This part closes the fan housing inside a robot vacuum's dust chamber and carries the filter, which users remove by hand. 200,000 a year.

- Datum: fan axis, on the housing's top face; heights go up.
- Housing: 28 mm outside radius in front, about 26.7 mm inside. From 7 mm behind the axis it spreads to the chamber's walls, 75 mm apart and closed 28 mm behind the axis with R34 corners. A 0.8 mm ledge runs along them.
- Two 2.2 mm screws, 29.3 mm either side of the axis.
- Impeller: 40 mm, vanes end at -0.7 mm. Its 4.4 mm hub turns up to +1.6 mm.
- Filter: felt, 40 mm across, 0.5 mm thick; 1.1 l/s passes it.
- Filter ring: soft, 43 mm bore, with an inward bead 0.3 mm high centred 0.7 mm above its foot. Its top reaches inward to a 38 mm opening, with the underside 2.3 mm above the foot.
- The lid's underside is at +6.3 mm.

The fan has to draw air through the whole filter into a small eye, so the felt must stand off the plate. I mould a 1.2 mm ABS plate with a 24 mm eye and a collar 43 mm across round it. The filter lies in the collar's top, 1.9 mm above the plate, and the room below feeds the eye from the whole felt.

Four 1 mm bars cross under the felt and keep it off the impeller. About 10 cm² stays open. The bars meet in a ring with a 6 mm hole, in which the impeller's hub turns with 0.8 mm to spare.

A groove round the collar's foot takes the ring's bead. It is 0.3 mm deep and ramped at its upper side, so the ring snaps on and pulls off by hand. Two slides form it.

The filter's seat is 0.4 mm deep for 0.5 mm of felt, so the ring pinches the edge. Three lugs below the plate locate it inside the housing, and the plate's edge rests on the ledge.

The model, in CadQuery:

```python
"""Fan cover. The fan axis stands at x = 0, y = -37, and the housing's top face at z = 42.2; the front is +y."""

import math
import cadquery as cq

WALL = 1.5
DRAFT = 1.0  # degrees, on walls
LEAD_IN = 0.3
CLEAR_D = 2.4
POST_D = 4.8
BIN_W = 75
BIN_FRONT = 9
BIN_REAR = -65
BIN_CORNERS = (8, 34)
FAN_AT = (0, -37)
FAN_R = 28
FAN_TOP = 42.2
FAN_SCREW_X = 29.3
FAN_SHOULDER = -44
FAN_SCREWS = [(s * FAN_SCREW_X, FAN_AT[1]) for s in (1, -1)]
FAN_COVER_T, EYE_D, COLLAR_D, GRILLE_BARS = 1.2, 24, 43, 4
FILTER_D, FILTER_OPEN_D, FILTER_T, FILTER_Z = 40, 38, 0.5, 45.3
COLLAR_TOP, BEAD, BEAD_H, BEAD_RAMP = FILTER_Z + 0.8 * FILTER_T, 0.3, 0.8, 0.6


def lean(height, angle):
    """How far a drafted face moves over that height."""
    return abs(height) * math.tan(math.radians(angle))


def bin_outline(grow=0):
    """The dust chamber's mouth, centred on the origin."""
    return (
        cq.Sketch()
        .rect(BIN_W + 2 * grow, BIN_FRONT - BIN_REAR + 2 * grow)
        .vertices(">Y")
        .fillet(BIN_CORNERS[0] + grow)
        .reset()
        .vertices("<Y")
        .fillet(BIN_CORNERS[1] + grow)
        .reset()
    )


def fan_plane(z):
    """A horizontal workplane on the fan axis."""
    return cq.Workplane("XY", origin=(*FAN_AT, z))


def turned(body, angle):
    """Turns a body about the fan axis."""
    return body.rotate((*FAN_AT, 0), (*FAN_AT, 1), angle)


top = FAN_TOP + FAN_COVER_T

# The fan housing, before the chamber's wall trims it: half round in front, with shoulders that meet that wall bluntly.
corner = 3
cover = (
    cq.Workplane("XY", origin=(0, 0, top))
    .moveTo(-BIN_W, -BIN_W - FAN_R)
    .lineTo(BIN_W, -BIN_W - FAN_R)
    .lineTo(BIN_W, FAN_SHOULDER)
    .lineTo(FAN_R + corner, FAN_SHOULDER)
    .tangentArcPoint((-corner, corner))
    .lineTo(FAN_R, FAN_AT[1])
    .threePointArc((0, FAN_AT[1] + FAN_R), (-FAN_R, FAN_AT[1]))
    .lineTo(-FAN_R, FAN_SHOULDER + corner)
    .tangentArcPoint((-corner, -corner))
    .lineTo(-BIN_W, FAN_SHOULDER)
    .close()
    .extrude(-FAN_COVER_T, taper=DRAFT)
)
chamber = (
    cq.Workplane("XY", origin=(0, (BIN_FRONT + BIN_REAR) / 2, top))
    .placeSketch(bin_outline(-0.25))
    .extrude(-FAN_COVER_T, taper=DRAFT)
)
cover = cover.intersect(chamber)

screws = cq.Workplane("XY", origin=(0, 0, top)).pushPoints(FAN_SCREWS)
cover = cover.union(
    screws.circle((POST_D + 0.6) / 2 + lean(FAN_COVER_T, DRAFT)).extrude(-FAN_COVER_T, taper=DRAFT)
)
cover = cover.cut(screws.circle(CLEAR_D / 2).extrude(-FAN_COVER_T))

r, seat, clear = COLLAR_D / 2, FILTER_D / 2 + 0.1, FILTER_OPEN_D / 2  # collar, grooved for the filter ring's bead; the room in it feeds the eye from the whole filter
collar = (
    cq.Workplane("XZ", origin=(*FAN_AT, 0))
    .polyline(
        [
            (clear, top),
            (r - BEAD, top),
            (r - BEAD, top + BEAD_H),
            (r, top + BEAD_H + BEAD_RAMP),
            (r, COLLAR_TOP - 2 * LEAD_IN),
            (r - LEAD_IN, COLLAR_TOP),
            (seat, COLLAR_TOP),
            (seat, FILTER_Z),
            (clear, FILTER_Z),
        ]
    )
    .close()
    .revolve(360, (0, 0, 0), (0, 1, 0))
)
cover = cover.union(collar)
cover = cover.cut(fan_plane(FAN_TOP).circle(EYE_D / 2).extrude(FAN_COVER_T))

# grille under the filter
grille_h = FILTER_Z - (top - 0.5)
bar = fan_plane(top - 0.5).rect(2 * clear + 1, 1).extrude(grille_h)
for i in range(GRILLE_BARS):
    cover = cover.union(turned(bar, i * 180 / GRILLE_BARS))
cover = cover.union(fan_plane(top - 0.5).circle(8.4 / 2).extrude(grille_h))
cover = cover.cut(fan_plane(top - 0.5).circle(6 / 2).extrude(grille_h))

# lugs that locate it in the housing
r = FAN_R - WALL - 0.1
lug = fan_plane(FAN_TOP + 0.5).center(r - 0.6, 0).rect(1.2, 3).extrude(-1.7, taper=3)
for angle in (35, 90, 145):
    cover = cover.union(turned(lug, angle))

result = cover
```
